Four spacers hold two steel frame plates of a changeover switch's drive 99.5 mm apart, face to face, and 12,000 spacers are needed a year. Taking the rear plate's front face as zero, that plate is 2.5 mm thick and has a 5.3 mm hole, behind which the next spacer offers an M5 thread 10 mm deep; at 99.5 mm an equal plate follows, through which another spacer's M5 stud projects 6.5 mm. A 250 N hand on the overhanging handle pushes the front of the frame sideways with 250 × 188 / 144 = 326 N, or 82 N for each spacer, in a dry indoor cabinet.

The spacer must set a distance, pass a thread on at both ends and resist sideways push. Hexagon bar of 11SMnPb30 does this with little machining: on a lathe it is faced to length, drilled and tapped at one end, and turned down to 5 mm and threaded at the other; then it is zinc plated. The steel cuts freely, which suits 12,000 pieces with two threads each, and the hexagon gives a spanner its hold.

With 8 mm across flats and both ends clamped, 82 N bends it by 82 × 99.5³ / (12 × 205,000 × 246) = 0.13 mm.

The stud is 9 mm long: 2.5 mm passes the plate and 6.5 mm enters the spacer behind. Its 2 mm thread relief stays inside the plate's thickness, so the shoulder can seat fully. At the other end the thread is 10 mm deep, in a hole drilled to 13.5 mm, and takes the next stud's 6.5 mm without bottoming.

CAD program (FreeCAD, mm):

```python
"""Middle pillar."""

import FreeCAD as App
import Part
from FreeCAD import Vector
from math import cos, radians, sin

LEAD, EDGE = 0.5, 0.3  # chamfer on a shaft's end, and on a bore's mouth
THREADS = {2: 0.4, 3: 0.5, 4: 0.7, 5: 0.8, 6: 1, 8: 1.25}  # ISO coarse pitches
RELIEF = 2  # width of a thread's relief
PLATE = 2.5  # brackets and frame plates
DECK_PITCH = 102
REAR = 48  # depth of the rear plate's front face in the switch
FRONT = REAR + DECK_PITCH  # the same of the next plate


def polar(radius, angle):
    return Vector(radius * cos(radians(angle)), radius * sin(radians(angle)), 0)


MIDDLE_PLATE = FRONT - PLATE
PILLAR_HEX = 8
PILLAR_THREAD = 5
PILLAR_TAPPED = 10
PILLAR_DRILLED = 13.5
STUD = 9


def turned(profile):
    """A body of revolution about Z through (radius, z)."""
    points = [Vector(r, 0, z) for r, z in profile]
    face = Part.Face(Part.makePolygon(points + points[:1]))
    return face.revolve(Vector(0, 0, 0), Vector(0, 0, 1), 360)


def tapped_hole(size, mouth, end, drilled):
    """The body of a tapped hole that goes down from a chamfered mouth."""
    radius, core = size / 2, (size - THREADS[size]) / 2
    return turned([
        (0, drilled),
        (core, drilled),
        (core, end),
        (radius, end),
        (radius, mouth - EDGE),
        (radius + EDGE, mouth),
        (0, mouth),
    ])


def relief_diameter(size):
    return round(size - 1.6 * THREADS[size], 1)  # DIN 76


def hexagon(across, start, end):
    """A hexagon with chamfered corners."""
    corner, edge = across / 2 / cos(radians(30)), 0.06 * across
    prism = Part.Face(Part.makePolygon([polar(corner, 60 * k) for k in range(6)] + [polar(corner, 0)]))
    prism.translate(Vector(0, 0, start))
    prism = prism.extrude(Vector(0, 0, end - start))
    return prism.common(turned([
        (0, start),
        (across / 2 - 0.05, start),
        (corner + 0.05, start + edge),
        (corner + 0.05, end - edge),
        (across / 2 - 0.05, end),
        (0, end),
    ]))


def threaded_stud(size, shoulder):
    """A stud below the shoulder, with a lead-in and a thread relief."""
    radius, relief = size / 2, relief_diameter(size) / 2
    return turned([
        (0, shoulder - STUD),
        (radius - LEAD, shoulder - STUD),
        (radius, shoulder - STUD + LEAD),
        (radius, shoulder - RELIEF),
        (relief, shoulder - RELIEF),
        (relief, shoulder),
        (0, shoulder),
    ])


length = MIDDLE_PLATE - REAR

part = hexagon(PILLAR_HEX, 0, length)
part = part.cut(tapped_hole(PILLAR_THREAD, length, length - PILLAR_TAPPED, length - PILLAR_DRILLED))
part = part.fuse(threaded_stud(PILLAR_THREAD, 0)).removeSplitter()

result = part
Part.show(result)
```
